Please design the housing over the motor and first gear stage of a 46 mm joint. Everything is measured from its front face.

- In front, a ring with a 36.98 mm pilot, 2.5 long, and eight M2 screws on 40.5 mm from 22.5°, reaching 3.2 mm in. Two 2 × 8 mm pins on 41 mm, at 90° and 270°, stand 1.5 mm forward and set its angle.
- Ring gear, 40.98 mm outside, from 4 to 8.5, then a cover of the same diameter to 11.5. Both come in from behind.
- Rotor, 41 mm, from 11.9 to 25.6, at up to 4,480 rpm.
- Motor bulkhead, 42.38 mm, whose front face must stop at 27.8. It brings the stator's heat.
- Rear cap: 42.36 mm spigot with an O-ring, rim at 40.5, radial M2 threads at 37.5 from 45°.
- Front ring and cap have a channel 3.5 mm wide in their outside at 0°, which must run on along the housing.

Torque is 5.75 N·m at worst. The outside is 46 mm and must meet IP54. Quantity: 1,500 yearly.

Since gear, cover and bulkhead all enter from behind, the bore grows toward the rear: 37, 41, 41.6 and 42.4 mm. Two of the steps are also stops. The ring gear rests at 4 mm, and the bulkhead on a 0.4 mm shoulder at 27.8. A short cone between 41.6 and 41 leads the gear and cover into their seat.

Round the rotor 0.3 mm stays free on each side, with a 2.2 mm wall outside. Only at the rotor's chamfered front edge, where the cone still narrows the bore, is it 0.25 mm. At the cap the wall is 1.8 mm, enough for four countersunk M2 screws that see only a small torque.

The two angle pins sit on the seam with the ring gear, so they key the gear as well.

6061 suits the job: light, easily turned from tube, and a good path for the stator's heat. It is milled, drilled and anodised black. A 1 mm deep channel runs along the side. Its pocket is 1.6 mm deep and keeps a 0.6 mm floor, so the wall is closed against dust there. The cap's four screws pierce the wall on the inner side of the O-ring, so threadlocker must seal under their heads. Flange sealant closes the joint with the front ring.

The part in FreeCAD (millimetres):

```python
"""Rear sleeve."""

import math
import FreeCAD as App
import Part
from FreeCAD import Vector

LEAD_IN = 0.3
EDGE = 0.15
M2 = 2
M2_CORE = 1.6
M2_CLEAR = 2.2
HEAD_H = 1.2
CONE_D = M2 + 2 * HEAD_H  # ISO 15065 countersink
RADIAL_SCREW = 5
BODY_D = 46
FRONT_RING_L = 3.5
FRONT_SLEEVE_L = 23.5
MIDDLE_RIM = 3
REAR_SLEEVE_L = 40.5
FACE_PCD, FACE_SCREWS = 40.5, 8
FACE_STEP = 360 / FACE_SCREWS
FACE_THREAD, FACE_DRILL = 4.2, 5.2
MIDDLE_SCREW_ANGLE = FACE_STEP / 2
RADIAL_SCREWS, RADIAL_ANGLE, RADIAL_INSET, RADIAL_SUNK = 4, 45, 3, 0.1
CHANNEL_W = 3.5
CHANNEL_DEPTH = 1
WINDOW_FROM, WINDOW_L, WINDOW_R, WINDOW_DEPTH = 16.2, 3.6, 1.1, 1.6  # the channel's pocket keeps a floor, so the wall stays shut
RING_SEAT, ROTOR_ROOM, CAP_SEAT = 41, 41.6, 42.4  # bores of the sleeves
KEY_D, KEY_L, KEY_PROUD, KEY_COUNT, KEY_ANGLE = 2, 8, 1.5, 2, 90  # m6 pins on the seam of sleeve and ring gear, proud into the ring in front
REAM_STOCK = 0.1
REAM_ROOM = 0.5
MIDDLE_SPIGOT = 4.8
MIDDLE_RECESS = 3.8
MAIN_D, MAIN_W = 37, 4  # 6706
CARRIER_W = 4  # 6701
INPUT_FACE = 4
INPUT_RING_L = 4.5
INPUT_SUN_L = 5
SHIM_T = 0.2
END_PLAY = 0.1
PLANET_SIDE = SHIM_T + END_PLAY
INPUT_POST = INPUT_FACE + 2 * PLANET_SIDE
CARRIER_PLATE = 2.5
CARRIER_NECK = 1.4
COVER_L = 3
STATOR_L = 10
YOKE_BAND = 2.9
HUB_BOSS = 3.2
HUB_RIM = 0.8
STATOR_STOP = 2.2
X_FRONT_SLEEVE = FRONT_RING_L
X_MIDDLE_RIM = X_FRONT_SLEEVE + FRONT_SLEEVE_L
X_MIDDLE = X_MIDDLE_RIM - MIDDLE_SPIGOT
X_REAR_SLEEVE = X_MIDDLE_RIM + MIDDLE_RIM
X_INPUT_RING = X_REAR_SLEEVE + MAIN_W
X_CARRIER_BEARING = X_MIDDLE + MIDDLE_RECESS
X_CARRIER_PLATE = X_CARRIER_BEARING + CARRIER_W + CARRIER_NECK
X_INPUT_CAGE = X_CARRIER_PLATE + CARRIER_PLATE
X_SHAFT = X_INPUT_CAGE + (INPUT_POST - INPUT_SUN_L) / 2
X_COVER = X_INPUT_RING + INPUT_RING_L
X_HUB = X_SHAFT + INPUT_SUN_L
X_YOKE = X_HUB + HUB_BOSS + HUB_RIM
X_STATOR = X_YOKE + YOKE_BAND
X_WEB = X_STATOR + STATOR_L + STATOR_STOP
RING_SEAT_END, CAP_SEAT_FROM = X_COVER + COVER_L - X_REAR_SLEEVE, X_WEB - X_REAR_SLEEVE
REAR_SLEEVE = (
    [(BODY_D, 0, EDGE), (BODY_D, REAR_SLEEVE_L, EDGE)],
    [(MAIN_D, 0, LEAD_IN), (MAIN_D, MAIN_W), (RING_SEAT, MAIN_W), (RING_SEAT, RING_SEAT_END), (ROTOR_ROOM, RING_SEAT_END + 2 * LEAD_IN),
     (ROTOR_ROOM, CAP_SEAT_FROM), (CAP_SEAT, CAP_SEAT_FROM), (CAP_SEAT, REAR_SLEEVE_L, LEAD_IN)])


def polar(radius, angle):
    return Vector(radius * math.cos(math.radians(angle)), radius * math.sin(math.radians(angle)), 0)


def spaced(count, first=0):
    return [first + k * 360 / count for k in range(count)]


def bolt_circle(diameter, count, first=0):
    return [polar(diameter / 2, angle) for angle in spaced(count, first)]


def chamfered(outline):
    """Outside and inside as one loop of points, with the chamfers cut."""
    outside, inside = outline
    loop = outside + inside[::-1]
    spots = [Vector(corner[0] / 2, 0, corner[1]) for corner in loop]
    points = []
    for k, (corner, spot) in enumerate(zip(loop, spots)):
        if corner[2:]:
            for other in (spots[k - 1], spots[(k + 1) % len(loop)]):
                points.append(spot + (other - spot).normalize() * corner[2])
        else:
            points.append(spot)
    return points


def half_section(outline):
    points = chamfered(outline)
    return Part.Face(Part.makePolygon(points + points[:1]))


def channel(start, end, depth=CHANNEL_DEPTH):
    """A cutter standing on the channel's floor, between two heights of z."""
    return Part.makeBox(CHANNEL_W, CHANNEL_W, end - start, Vector(BODY_D / 2 - depth, -CHANNEL_W / 2, start))


def countersunk_hole(radius, sink_radius, depth, place, direction):
    """A hole with a 90 degree countersink, from its mouth inward."""
    hole = Part.makeCylinder(radius, depth, place, direction)
    sink = Part.makeCone(sink_radius, radius, sink_radius - radius, place, direction)
    return hole.fuse(sink)


def key_hole(place, depth):
    """Reamed to this depth, in a drilled hole that goes a little further."""
    return [countersunk_hole(KEY_D / 2, KEY_D / 2 + EDGE, depth, place, Vector(0, 0, 1)),
            Part.makeCylinder((KEY_D - REAM_STOCK) / 2, depth + REAM_ROOM, place)]


MIDDLE_SCREW_PLACES = bolt_circle(FACE_PCD, FACE_SCREWS, MIDDLE_SCREW_ANGLE)

tube = half_section(REAR_SLEEVE).revolve(Vector(0, 0, 0), Vector(0, 0, 1), 360)

cutters = []
for place in MIDDLE_SCREW_PLACES:
    cutters.append(Part.makeCylinder(M2 / 2, FACE_THREAD, place))
    cutters.append(Part.makeCylinder(M2_CORE / 2, FACE_DRILL, place))
for place in bolt_circle(RING_SEAT, KEY_COUNT, KEY_ANGLE):
    cutters.extend(key_hole(place, KEY_L - KEY_PROUD))
for angle in spaced(RADIAL_SCREWS, RADIAL_ANGLE):
    place = polar(BODY_D / 2 + EDGE, angle) + Vector(0, 0, REAR_SLEEVE_L - RADIAL_INSET)
    cutters.append(countersunk_hole(M2_CLEAR / 2, CONE_D / 2 + RADIAL_SUNK + EDGE, RADIAL_SCREW, place, polar(-1, angle)))
cutters.append(channel(-CHANNEL_W, REAR_SLEEVE_L + CHANNEL_W))

window = channel(WINDOW_FROM, WINDOW_FROM + WINDOW_L, WINDOW_DEPTH)
corners = [e for e in window.Edges if e.BoundBox.XLength > CHANNEL_W / 2]
cutters.append(window.makeFillet(WINDOW_R, corners))

for cutter in cutters:
    tube = tube.cut(cutter)

result = tube.removeSplitter()
Part.show(result)
```
